Left side support of a tilting camera at a quadcopter's nose.

- Datum: foot of a round post, 5 mm across and 15 tall, between two plates; y negative is forward, x positive is outward.
- The plates' rounded noses reach 3.8 ahead of the post's axis.
- Camera's side face at x -0.2. Its lower M2 hole is the pivot, at y -25, z 4.2; the second hole is 16 away, straight above it when level.
- Tilt: level to at least 35° up, set by hand and held by the two screws, heads 3.8 across.
- A slot 4.3 x 1.9 in the 2 mm bottom plate, centred at x -1, y 4.7, is free to stop rotation.
- A propeller sweeps past at x 11.3; stay 5 clear.
- Load: 0.6 N.
- Needed: 300 a year.

With 0.6 N on it, the cheek needs accuracy more than strength, and PETG filament printing suits that. A sleeve with a 5.2 bore is pushed over the post. It is 14.8 tall, 0.2 less than the gap, so the plates clamp the post and not the plastic. One round post would let it swing, so a 4 x 1.6 key under a heel drops into the plate's slot.

The side plate is 4.3 thick, from x 0 to 4.3, which leaves the propeller 7 away and the camera 0.2 of play. It rises above the post only ahead of the plates' noses. A 2.4 hole takes the pivot screw and an arc slot of 16 radius gives 42 degrees. Both are recessed 2 deep for the heads.

It is printed on its outer face, so the layers run unbroken from sleeve to tip. The key and the recesses need support.

The part in CadQuery (millimetres):

```python
"""Left cheek. On the +x side; its origin is the foot of its post, and its key keeps it from swinging.

The camera's screws draw the cheeks in by their play: that presses each sleeve on its post, and squares both."""

import math
import cadquery as cq

BOTTOM_T = 2
GAP = 15  # clear height between the plates
M2_PRINTED = 2.4
PRINT_PLAY = 0.2
LEAD_IN = 0.4
NOSE_POST = (10.2, -57.8)
TAB_SHORT = 0.2
BODY_POST_D = 5
SLEEVE_BORE = BODY_POST_D + 0.2  # a printed sleeve is pushed over its post by hand
CAMERA_W = 20  # digital video camera, 20 wide, M2 side holes 16 apart
CAMERA_HOLES = 16
SLEEVE_R = 4.3
SLEEVE_H = GAP - PRINT_PLAY  # shut in between the plates, which clamp the post and not the plastic
KEY_AT = (-1, 4.7)
KEY = (4, 1.6)
HEEL_H, HEEL_SLANT = 4, 45
CHEEK_SIDE = [(0, 0, 0), (0, SLEEVE_H, 0), (-SLEEVE_R, SLEEVE_H, 0), (-19.5, 25.7, 2), (-28, 25.7, 1), (-33, 14, 14), (-33, 5, 10), (-31, 0, 0.5)]
CAMERA_PIVOT, CAMERA_TILT = (-25, 4.2), 42
CAMERA_HEAD_W, CAMERA_HEAD_DEEP = 4.2, 2


def polar(r, angle, center=(0, 0)):
    return center[0] + r * math.cos(math.radians(angle)), center[1] + r * math.sin(math.radians(angle))


def edge(facing, through=(0, 0), out=0):
    """A straight edge that faces that way, so far out from a point."""
    nx, ny = polar(1, facing)
    return nx, ny, nx * through[0] + ny * through[1] + out


def corner(a, b):
    """Where two edges meet."""
    cross = a[0] * b[1] - a[1] * b[0]
    return (a[2] * b[1] - a[1] * b[2]) / cross, (a[0] * b[2] - a[2] * b[0]) / cross


inner = CAMERA_W / 2 + PRINT_PLAY - NOSE_POST[0]
flank, back, side = edge(HEEL_SLANT, out=SLEEVE_R), edge(90, KEY_AT, KEY[1] / 2), edge(180, KEY_AT, KEY[0] / 2)

plate = (
    cq.Workplane("YZ", origin=(inner, 0, 0))
    .polyline([(y, z) for y, z, _ in CHEEK_SIDE])
    .close()
    .extrude(SLEEVE_R - inner)
)
for y, z, radius in CHEEK_SIDE:
    if radius:
        plate = plate.edges(cq.selectors.NearestToPointSelector(((inner + SLEEVE_R) / 2, y, z))).fillet(radius)

sleeve = cq.Workplane("XY").circle(SLEEVE_R).extrude(SLEEVE_H)
heel = (
    cq.Workplane("XY")
    .polyline([polar(SLEEVE_R, HEEL_SLANT), corner(flank, back), corner(back, side), corner(side, edge(90))])
    .close()
    .extrude(HEEL_H)
)
key = (
    cq.Workplane("XY")
    .center(*KEY_AT)
    .slot2D(*KEY)
    .extrude(TAB_SHORT - BOTTOM_T)
    .faces("<Z")
    .chamfer(LEAD_IN)
)

cheek = (
    plate.union(sleeve)
    .union(heel)
    .union(key)
    .copyWorkplane(cq.Workplane(cq.Plane(origin=(0, 0, 0), xDir=(1, 0, 0), normal=(0, 0, -1))))
    .pushPoints([(0, 0)])
    .cskHole(SLEEVE_BORE, SLEEVE_BORE + 2 * LEAD_IN, 90)
)

start, middle, end = 90, 90 - CAMERA_TILT / 2, 90 - CAMERA_TILT
for width, deep in ((M2_PRINTED, SLEEVE_R - inner), (CAMERA_HEAD_W, CAMERA_HEAD_DEEP)):
    near, far = CAMERA_HOLES - width / 2, CAMERA_HOLES + width / 2
    pivot = cq.Workplane("YZ", origin=(SLEEVE_R, 0, 0)).moveTo(*CAMERA_PIVOT).circle(width / 2).extrude(-deep)
    track = (
        cq.Workplane("YZ", origin=(SLEEVE_R, 0, 0))
        .moveTo(*polar(far, start, CAMERA_PIVOT))
        .threePointArc(polar(far, middle, CAMERA_PIVOT), polar(far, end, CAMERA_PIVOT))
        .tangentArcPoint(polar(near, end, CAMERA_PIVOT), relative=False)
        .threePointArc(polar(near, middle, CAMERA_PIVOT), polar(near, start, CAMERA_PIVOT))
        .tangentArcPoint(polar(far, start, CAMERA_PIVOT), relative=False)
        .close()
        .extrude(-deep)
    )
    cheek = cheek.cut(pivot).cut(track)

result = cheek
```
